Card dust must stay out of a robot joint whose plastic cap is taken off for service. A seal is needed between cap and housing.

- The housing is a cylinder of 200 mm outside diameter with a 7 mm wall. Its rim is cut on a plane tilted 16° about the y axis.
- The cap leaves a gap of 1 mm along the rim.
- Four M3 screws run parallel to the cylinder's axis, 93.5 mm from it, at 40°, 140°, 220° and 320° from the x axis. Each passes through a 5.5 mm plastic sleeve that crosses the gap. At each screw a boss 12 mm wide, rounded about the screw's axis, thickens the housing's wall inward and ends flush with the rim.
- The screws are small and the cap is thin, so the seal must close under light pressure.
- It should not show outside the housing.
- It must survive repeated opening.
- Yearly need: 240.

A tilted cut through a cylinder is an ellipse, so the flat gasket is one too. Its length along the slope is the diameter divided by cos 16°. The outline is 207 × 199 mm, half a millimetre inside the housing's edge all round. The inner edge follows the 7 mm wall.

Closed-cell foam seals under little pressure and recovers after opening. Solid rubber would need more force than four M3 screws in a thin cap should give. The sheet is 1.5 mm thick, and the 1 mm gap squeezes it by a third.

At the screws the ring is too narrow for a hole, so four round lugs of 10 mm widen it inward. Their 6.6 mm holes clear the sleeves and keep the gasket in place during fitting. A laser cuts it straight from the drawing, so 240 a year need no cutting die.

CAD program (build123d, mm):

```python
"""Large cap gasket. Flat on z = 0, at its free thickness; it lies on the housing's slanted rim."""

from math import cos, radians, sin, tan
from types import SimpleNamespace
from build123d import *

RIM_SLANT = 16
GASKET_T = 1.5
CAP_SCREW_ANGLES = (40, 140, 220, 320)
BAND_T = 1
SHIM = 0.5
SHIELD_PILOT, SHIELD_SPIGOT, ROTOR_BEARING_W, SPRING_H, LEDGE = 5, 3, 7, 1.5, 2.5
TUBE_BEARING_W = 4
BOARD_T = 1.6
STANDOFF = 10
BOARD_SLEEVE = 3
RING_HUB = 5
READ_HEAD = 1.2
READ_GAP = 0.8
CARRIER_WALL = 3
CARRIER_FLOOR = 2.5
GEAR_EFFICIENCY = 0.75  # of a strain wave set under load


def frame_size(**sizes):
    """One of the three joint sizes. z runs from the face that the output bolts to (0) toward the cap, x toward the side branch."""
    j = SimpleNamespace(**sizes)
    j.mouth_z = j.collar + 1
    j.bearing_top = j.bearing_z + j.bearing[2]
    j.disc_z = j.bearing_top + SHIM
    j.cup_z = j.disc_z + j.disc
    j.pilot_top = j.cup_z + j.boss_h
    j.spline_z = j.cup_z + j.cup_depth
    j.spline_top = j.spline_z + j.spline_w
    j.floor_z = j.spline_top + SHIELD_PILOT - 1
    j.front_z = j.shield_top + SHIELD_SPIGOT - LEDGE - ROTOR_BEARING_W
    j.stack_z = j.shield_top + SHIELD_SPIGOT + 1.5 + j.overhang
    j.rear_z = j.stack_z + j.stack + j.overhang + 2
    j.case_top = j.rear_z + ROTOR_BEARING_W + SPRING_H + LEDGE
    j.brake_top = j.case_top + j.brake_h
    j.ring_z = j.brake_top + 0.5
    j.shaft_top = j.ring_z + RING_HUB
    j.tube_seal_z = j.shaft_top - j.tube_seal[1]
    j.tube_bearing_z = j.tube_seal_z - TUBE_BEARING_W
    j.reader_z = j.brake_top + STANDOFF
    j.track_z = j.reader_z - READ_HEAD - READ_GAP
    j.carrier_top = j.reader_z + BOARD_T + CARRIER_FLOOR
    j.carrier_od = j.case_od + 2 * CARRIER_WALL
    j.board_z = j.carrier_top + BOARD_SLEEVE
    j.release_r = max(j.board_d, j.carrier_od) / 2 + 1.5
    j.dowel_r = (j.spigot + j.neck) / 4 - BAND_T / 2
    j.drive = (round(j.motor[0] * j.ratio * GEAR_EFFICIENCY), j.gear_nm[1], j.motor[2] * 6 // j.ratio)
    j.key_zs = ((j.spline_z + j.front_z) / 2, j.case_top + j.key[2] / 2)
    j.band_w = j.spigot_len - 1.5
    j.radial_seat = j.neck / 2 - BAND_T - 0.4
    return j


LARGE = frame_size(
    name="Large", od=200, neck=165, step=66, branch_z=132, branch_x=122, rim_z=215, top_z=266, blend=4,
    cap_edge=9, cap_screw_r=93.5, groove=(2.4, 11), collar=4,
    wall=7, cap_wall=3, boss=12, spigot=140, spigot_len=20, spigot_bore=116, radial_m=6, radial_n=18, radial_len=20, dowel=(6, 12), dowel_gaps=(0, 4, 9, 14),
    bearing=(100, 150, 20), bearing_z=20, bearing_kn=50.9, bearing_grams=(832, 618), land=120, seal=(140, 7.5), nut=155, nut_pin=(4, 6), shim_od=120, disc=7.5,
    gear=45, ratio=160, gear_nm=(819, 1147), gear_grams=(1150, 460, 690), spline_od=155, spline_w=19, spline_pcd=140, spline_m=8, spline_len=40,
    pitch_d=114.3, cup_depth=31, boss_d=72, boss_h=10, boss_bore=36, boss_pcd=54, boss_m=12, boss_len=35, washer=3, hub=42,
    shield_od=168, shield_top=116, rotor_bearing=(50, 65), shaft_bore=35, key=(6, 4, 16, 2.2), clip=(39.5, 1.75),
    stator=132, stack=30, overhang=6.5, air_d=98, rotor_bore=80, slots=24, poles=28, motor=(6.8, 20, 3200), motor_grams=(911, 560, 532),
    case_od=143, case_flange=(161, 6), case_pcd=152, case_m=4, case_len=12,
    brake_od=128, brake_h=23, brake_pcd=116, brake_m=4, brake_len=30, brake_nm=12, brake_grams=(1200, 170, 30),
    tube_d=30, tube_bore=26, tube_seal=(37, 4), post_pcd=74, board="Large", board_d=120, board_hole=30, wire=5.6, phase=4.4, lead_d=6)
X, Y, Z = Vector(1, 0, 0), Vector(0, 1, 0), Vector(0, 0, 1)
CUT = Mode.SUBTRACT


def at(origin, z=Z, x=None):
    """A place whose z axis points along z."""
    return Location(Plane(Vector(origin), x_dir=x or (X if abs(Vector(z).normalized().X) < 0.9 else Y), z_dir=z))


def cap_screws(j, lift=0.0):
    return [at((x := j.cap_screw_r * cos(radians(a)), j.cap_screw_r * sin(radians(a)), j.rim_z + x * tan(radians(RIM_SLANT)) + lift)) for a in CAP_SCREW_ANGLES]


j = LARGE

stretch = 1 / cos(radians(RIM_SLANT))
holes = [(place.position.X * stretch, place.position.Y) for place in cap_screws(j)]
with BuildPart() as gasket:
    with BuildSketch():
        Ellipse((j.od / 2 - 0.5) * stretch, j.od / 2 - 0.5)
        Ellipse((j.od / 2 - j.wall) * stretch, j.od / 2 - j.wall, mode=CUT)
        with Locations(*holes):
            Circle(5)
            Circle(3.3, mode=CUT)
    extrude(amount=GASKET_T)

result = gasket.part
```
